Grippers and grinders bolt to this last piece of a robot arm. Its front follows ISO 9409-1-50-7-M6: seven M6 threads and one 6 mm H7 pin hole on a 50 mm circle, a 31.5 mm H7 recess and a 63 mm h8 rim. Behind it is the output of a reducer, 38 mm in diameter, with six blind M4 threads, 9 mm deep, on a 22 mm circle and an O-ring of 12.5 mm mean diameter in its middle. The reducer's fixed housing lies 2.5 mm behind that output face, and the tool face must be 12 mm in front of it. The joint gives up to 23 Nm and carries a 7 kg load. Tools are changed often, in coolant, and no liquid may get into the reducer. Allow for 400 a year.

Frequent tool changes wear threads, so I choose 42CrMo4 steel, turned, drilled and plated with black zinc.

The flange is 14 mm thick. Its back has a 2 mm deep recess that centres on the 38 mm output and leaves 0.5 mm to the fixed housing. The front recess is 8.5 mm deep, and 3.5 mm of web remains between the two. Six M4 button screws clamp this web from the front. Their heads are 2.2 mm high, so 6.3 mm of recess is left for the tool's spigot.

At 23 Nm each screw's share is 23 / 0.011 / 6 = 350 N, which friction carries with about 2.3 kN of clamping per screw.

The web has no hole in its middle, so it closes on the reducer's O-ring. The M6 threads are 9 mm deep and blind. A dimple on the rim marks the joint's zero.

CAD program (FreeCAD, mm):

```python
"""Tool flange.

Its back edge lies at z = 0, the reducer's output face at z = 2 and the tool face at z = 14.
FLANGE_X, NOSE_X and the X sizes made from them run along the joint's axis from the wrist's centre.
"""

import FreeCAD as App
import Part
from FreeCAD import Vector
from math import cos, radians, sin, tan

FLANGE_X = 87
LEAD_IN, PIN_LEAD_IN = 0.5, 0.3
MARK_D, MARK_H, MARK_BACK = 3, 1.2, 5  # zero marks: a dimple on each side of a joint, so far from its seam, and on this flange 1.5 nearer; they meet at the axis's zero
M4_CLEAR = 4.5
M6_PITCH, M6_CORE = 1, 5
REDUCER_6_OUT, REDUCER_6_LENGTH, REDUCER_6_OUT_PCD, REDUCER_6_OUT_COUNT = 38, 25, 22, 6
NOSE_D = 63
NOSE_X = 43
PLATE_6_T = 7
FLANGE_T, FLANGE_PCD, FLANGE_RECESS, FLANGE_RECESS_H = 14, 50, 31.5, 8.5  # ISO 9409-1-50-7-M6, with its 63 h8 rim


def ring_of(pcd, count, z, start=0):
    angles = [radians(start + 360 * k / count) for k in range(count)]
    return [Vector(pcd / 2 * cos(a), pcd / 2 * sin(a), z) for a in angles]


def turned(profile):
    """A profile of (diameter, height) corners, revolved about Z."""
    points = [Vector(d / 2, 0, z) for d, z in profile]
    face = Part.Face(Part.makePolygon(points + points[:1]))
    return face.revolve(Vector(0, 0, 0), Vector(0, 0, 1), 360)


def stepped(point, way, *rows):
    """A solid of revolution at a point, through (diameter, height) corners."""
    solid = turned([(0, rows[0][1]), *rows, (0, rows[-1][1])])
    solid.Placement = App.Placement(point, App.Rotation(Vector(0, 0, 1), way))
    return solid


def point_of(d):
    return d / 2 / tan(radians(70))


def drilled(points, d, depth):
    rows = [(d, 0), (d, -depth), (0.01, -depth - point_of(d))]
    return [stepped(p, Vector(0, 0, 1), *rows) for p in points]


def marked(point, way):
    """A zero mark in the surface at that point."""
    depth = MARK_H + MARK_D / 2 / tan(radians(59))
    return [stepped(point, way, (MARK_D, 2), (MARK_D, -MARK_H), (0.01, -depth))]


def reamed(points, d, depth):
    rows = [(d + 2 * PIN_LEAD_IN, 0), (d, -PIN_LEAD_IN), (d, -depth), (d - 0.2, -depth), (d - 0.2, -depth - 1), (0.01, -depth - 1 - point_of(d - 0.2))]
    return [stepped(p, Vector(0, 0, 1), *rows) for p in points]


def tapped(points, d, core, pitch, depth):
    hole = depth + 2 * pitch
    rows = [(d, 0), (d, -depth), (core, -depth), (core, -hole), (0.01, -hole - point_of(core))]
    return [stepped(p, Vector(0, 0, 1), *rows) for p in points]


REDUCER_6_X = NOSE_X + PLATE_6_T
OUTPUT_6_X = REDUCER_6_X + REDUCER_6_LENGTH


def tool_flange_profile():
    pilot, floor = OUTPUT_6_X - FLANGE_X + FLANGE_T, FLANGE_T - FLANGE_RECESS_H
    rim, c = NOSE_D - 0.02, 0.8
    outside = [(rim - 2 * c, 0), (rim, c), (rim, FLANGE_T - c), (rim - 2 * c, FLANGE_T)]
    bore = [(REDUCER_6_OUT + 2 * 0.3, 0), (REDUCER_6_OUT, 0.3), (REDUCER_6_OUT, pilot), (0, pilot), (0, floor), (FLANGE_RECESS, floor),
            (FLANGE_RECESS, FLANGE_T - LEAD_IN), (FLANGE_RECESS + 2 * LEAD_IN, FLANGE_T)]
    return outside + bore[::-1]


def tool_flange_cuts():
    holes = ring_of(FLANGE_PCD, 8, FLANGE_T, 90)
    output_circle = ring_of(REDUCER_6_OUT_PCD, REDUCER_6_OUT_COUNT, FLANGE_T - FLANGE_RECESS_H)
    return [*drilled(output_circle, M4_CLEAR, 4), *reamed(holes[:1], 6, 7), *tapped(holes[1:], 6, M6_CORE, M6_PITCH, 9),
            *marked(Vector(0, NOSE_D / 2, MARK_BACK - 1.5), Vector(0, 1, 0))]  # axis 6


result = turned(tool_flange_profile()).cut(tool_flange_cuts())
Part.show(result)
```
